Hair creeps along a robot's brush roller and winds itself into the bearing at its idle end. Design a seal that stops it.

The bearing, 17 mm outside, turns with the roller at 1,300 rpm; its inner ring stands still. Facing it, 2 mm away, is the flat face of a fixed block, 15.8 mm wide. A fixed shoulder of 9.4 mm diameter bridges the gap between them, on the roller's axis. The bearing's own shield leaves a fine gap at about 10.3 mm diameter, which must be covered.

The seal must add next to no drag, run dry, and survive being taken off with the block whenever the owner cleans the roller. One per robot, 50,000 a year.

A plain felt washer fills the gap: 2 mm thick, 9.0 mm inside to grip the fixed shoulder, 15.4 mm outside. It stands still with the block and lightly touches the bearing's turning side, so it covers the fine gap at 10.3 mm with at least 2.5 mm of felt outside it. With a hole of just the shoulder's size nothing would grip it: the bearing could drag it round, and it could drop off and be lost when the owner pulls the block away. So the felt is stretched over the shoulder by 0.4 mm and stays on it. Its rim grows by no more than that, to 15.8 mm at most, and so stays within the block's face.

Felt suits this better than a rubber lip. It needs no exact pressure, runs dry, and catches hairs in its fibres before they reach the bearing. At its rim the rubbing speed is about 1.1 m/s, and with a thickness equal to the gap there is hardly any force behind it.

A steel-rule die cuts it from sheet; there is nothing to mould, and a worn ring is simply replaced.

The model, in CadQuery:

```python
"""Felt ring."""

import cadquery as cq

outer = 15.4  # as cut; the stretch widens it a little
inner = 9.0  # stretched over the block's shoulder of 9.4

result = cq.Workplane("XY").circle(outer / 2).circle(inner / 2).extrude(2)
```
